Water fittings plug into plastic valve sockets, and one clip locks each. It must go in and come out by hand or with pliers, without loose pieces.

Datum: the joint's axis.
- The socket is 25 mm outside and 18.2 mm in the bore. Two parallel slots, 2 mm wide along the axis, cut through its wall on either side, from 5.5 mm off the axis outward.
- The fitting has a groove 2 mm wide with a 14 mm root. The land behind it, which pushes on the clip, is 16.8 mm across.
- The clip goes in from the front. A plate stands 13 mm behind the axis.
- Water at 8.6 bar pushes the fitting out with 195 N, steadily, for years.
- Damp air inside a pedestal.
- 18 joints per fixture, 2,700 clips a year.

A U of round wire does this in one piece, bent in one plane. The legs run through the slots and the bridge stays outside in front, 0.25 mm clear of the socket, where pliers can take it.

Each leg spans about 12 mm of open bore, and the fitting loads the middle 9 mm with half of 195 N. 97 × (12/4 − 9/8) = 182 N·mm on a 1.5 mm wire is 550 MPa. Stainless spring steel 301 takes that; a 1 mm wire would see over 1,800 MPa. The wire also leaves 0.5 mm of play in the 2 mm slots.

The legs bulge round the 14 mm root and close in again behind it, so they must spread by nearly 1 mm each to pass. That snap keeps the clip in place. The tips flare outward to lead it on, and end about 3 mm short of the plate. The bends have a 3 mm radius, twice the wire.

The model, in FreeCAD:

```python
"""Spring clip."""

import math

import FreeCAD as App
import Part
from FreeCAD import Vector

SOCKET_D = 25
CLIP_WIRE = 1.5
CLIP_BEND = 3
CLIP_LEG = [(SOCKET_D / 2 + 1, 6.7), (5, 6.7), (0, 8), (-5, 6.7), (-9.5, 8.5)]  # from the bridge to the flared tip


def clip_line():
    points = [Vector(x, y, 0) for x, y in CLIP_LEG[::-1] + [(x, -y) for x, y in CLIP_LEG]]
    edges = []
    start = points[0]
    for before, corner, after in zip(points, points[1:], points[2:]):
        back = (before - corner).normalize()
        ahead = (after - corner).normalize()
        half = back.getAngle(ahead) / 2
        setback = CLIP_BEND / math.tan(half)
        bend_start = corner + back * setback
        bend_mid = corner + (back + ahead).normalize() * (CLIP_BEND / math.sin(half) - CLIP_BEND)
        bend_end = corner + ahead * setback
        edges.append(Part.LineSegment(start, bend_start).toShape())
        edges.append(Part.Arc(bend_start, bend_mid, bend_end).toShape())
        start = bend_end
    edges.append(Part.LineSegment(start, points[-1]).toShape())
    return Part.Wire(edges)


line = clip_line()
tip = Vector(*CLIP_LEG[-1], 0)
tip_dir = Vector(*CLIP_LEG[-2], 0) - tip

profile = Part.Wire(Part.makeCircle(CLIP_WIRE / 2, tip, tip_dir))
result = line.makePipeShell([profile], True, False, 1)
Part.show(result)
```
